This part carries the condenser's left end and shuts the left side of its air passage, from partition to outdoor cover.

Datum: x from case middle, y outwards from inner face, z up from flange edge.

- Fins begin at x -175. Eleven tubes at y 182.2 (top z 751.85) and eleven at y 160.2 (top z 739.15), pitch 25.4, are laced at 7.94 mm, then expanded to 8.2.
- Partition: y 100. M4 screws come through it from indoors at x -167.5, z 490 and 735.
- Roof: z 764, 4 mm rivet at x -169, y 170.5.
- Sill: 4 mm rivets at y 159.2 and 181.2, z 468.
- Cover: y 199, with 4 mm foam at x -187 to -175, to be squeezed 30%.
- A hot gas pipe along x at y 121, z 445 needs steadying by a grommet in a 14 mm hole.

Tubes and fins weigh 1.7 kg; transit jolts reach 5 g. 3,000 a year.

One folded sheet can hold the tubes, close the air passage and reach all its fixings, so I punch and fold it from 1.0 mm galvanised steel.

The web is 300 mm high and runs from the partition to the foam. Its 22 holes are 8.15 mm: the tubes slide in and end up 0.05 mm tight.

A foot turned inwards lies on the partition. Its two 5.4 mm holes take clinch nuts, because the screws arrive from indoors. A tab at the top takes the roof's rivet. A jolt puts 1.7 x 5 x 9.81 / 2 = 42 N on this end, shared by those three fixings.

Towards the cover, a 13 mm lip turns outwards with its face at y 196.2. That presses the 4 mm foam to 2.8 mm.

A lug 26 mm wide drops 30 mm below the web, with a 14 mm hole for the pipe's grommet. Only the lug reaches down there, so the rest of the edge stays short.

The part in CadQuery (millimetres):

```python
"""Condenser left plate. A lug below it steadies the hot gas line."""

import cadquery as cq
from math import radians, sin

HEIGHT, DEPTH = 745, 200
SHEET = 1.0  # every bend has an inside radius of one thickness
RIVET_HOLE = 4.1
M4_NUT_HOLE = 5.4
FLANGE = 20
TOP = FLANGE + HEIGHT
REAR = DEPTH - SHEET  # inner face of the outdoor cover
COIL_SEAL = 4
FOAM_SQUEEZE = 0.3
WALL_Y = 99
GROMMET_HOLE = 14
TUBE_PITCH = 25.4
COLLAR = 8.15
ROW_PITCH = TUBE_PITCH * sin(radians(60))
COIL_DEPTH, FIN_MARGIN = 44, 8
FIN_PITCH = 2
PACK_FINS = 25
PACKS = 7
COIL_LENGTH = PACKS * PACK_FINS * FIN_PITCH
COIL_LIP = 3
COIL_RIM = 14
COIL_FOOT = 15
COIL_SCREW = 7.5
CONDENSER_TUBES = 22
CONDENSER_AT = (-COIL_LENGTH / 2, REAR - COIL_SEAL * (1 - FOAM_SQUEEZE) - COIL_LIP - COIL_DEPTH, 618.5)
CONDENSER_RIVET_X, CONDENSER_RIVET_Y, COVER_RIVET_Y, COVER_RIVET_Z = 169, 170.5, (12, 34), 8
CONDENSER_SCREW_Z = (490, 735)
PIPE_LUG = 26
DISCHARGE_RISER = (-45, 121)
DISCHARGE_HIGH = 445


def fin_height(tubes):
    return (tubes - 1) * TUBE_PITCH / 2 + 2 * FIN_MARGIN


def tube_centres(tubes):
    """From the top down, the rear row first: the order in which they are joined."""
    return [((COIL_DEPTH + (-1) ** k * ROW_PITCH) / 2, ((tubes - 1) / 2 - k) * TUBE_PITCH / 2) for k in range(tubes)]


SILL_Z = round(CONDENSER_AT[2] - fin_height(CONDENSER_TUBES) / 2 - 1)

x, y, z = CONDENSER_AT
wall, lip, roof = WALL_Y + SHEET, y + COIL_DEPTH + COIL_LIP - SHEET, TOP - SHEET
bottom = SILL_Z - COIL_RIM

# Rim, web and foot, folded from one sheet
plate = (
    cq.Workplane("XY", origin=(0, 0, bottom))
    .moveTo(x - COIL_RIM, lip)
    .lineTo(x - 2 * SHEET, lip)
    .tangentArcPoint((SHEET, -SHEET))
    .lineTo(x - SHEET, wall + 2 * SHEET)
    .tangentArcPoint((2 * SHEET, -2 * SHEET))
    .lineTo(x + COIL_FOOT, wall)
    .lineTo(x + COIL_FOOT, wall + SHEET)
    .lineTo(x + SHEET, wall + SHEET)
    .tangentArcPoint((-SHEET, SHEET))
    .lineTo(x, lip - SHEET)
    .tangentArcPoint((-2 * SHEET, 2 * SHEET))
    .lineTo(x - COIL_RIM, lip + SHEET)
    .close()
    .extrude(roof - 2 * SHEET - bottom)
)

# Tab under the roof
tab = (
    cq.Workplane("XZ", origin=(0, CONDENSER_RIVET_Y - 20, 0))
    .moveTo(x + COIL_FOOT, roof)
    .lineTo(x + SHEET, roof)
    .tangentArcPoint((-2 * SHEET, -2 * SHEET))
    .lineTo(x - SHEET, roof - 10)
    .lineTo(x, roof - 10)
    .lineTo(x, roof - 2 * SHEET)
    .tangentArcPoint((SHEET, SHEET))
    .lineTo(x + COIL_FOOT, roof - SHEET)
    .close()
    .extrude(-26)
)

# Lug for the hot gas line
lug_bottom = DISCHARGE_HIGH - PIPE_LUG / 2
lug = cq.Workplane("XY").box(SHEET, PIPE_LUG, SILL_Z - lug_bottom, centered=False).translate(
    (x - SHEET, DISCHARGE_RISER[1] - PIPE_LUG / 2, lug_bottom)
)
plate = plate.union(tab).union(lug)

# Clinch nuts in the foot
nut_holes = (
    cq.Workplane("XZ", origin=(0, wall + SHEET, 0))
    .pushPoints([(x + COIL_SCREW, screw_z) for screw_z in CONDENSER_SCREW_Z])
    .circle(M4_NUT_HOLE / 2)
    .extrude(3)
)

# Rivets to the roof and to the sill
roof_rivet = (
    cq.Workplane("XY", origin=(0, 0, TOP))
    .center(-CONDENSER_RIVET_X, CONDENSER_RIVET_Y)
    .circle(RIVET_HOLE / 2)
    .extrude(-3)
)
web = cq.Workplane("YZ", origin=(x - SHEET, 0, 0))
cover_rivets = (
    web.pushPoints([(y + COIL_DEPTH - v, SILL_Z - COVER_RIVET_Z) for v in COVER_RIVET_Y])
    .circle(RIVET_HOLE / 2)
    .extrude(SHEET)
)

# Grommet and coil tubes
grommet_hole = web.pushPoints([(DISCHARGE_RISER[1], DISCHARGE_HIGH)]).circle(GROMMET_HOLE / 2).extrude(SHEET)
tube_holes = (
    web.pushPoints([(y + u, z + v) for u, v in tube_centres(CONDENSER_TUBES)])
    .circle(COLLAR / 2)
    .extrude(SHEET)
)

result = plate.cut(nut_holes).cut(roof_rivet).cut(cover_rivets).cut(grommet_hole).cut(tube_holes)
```
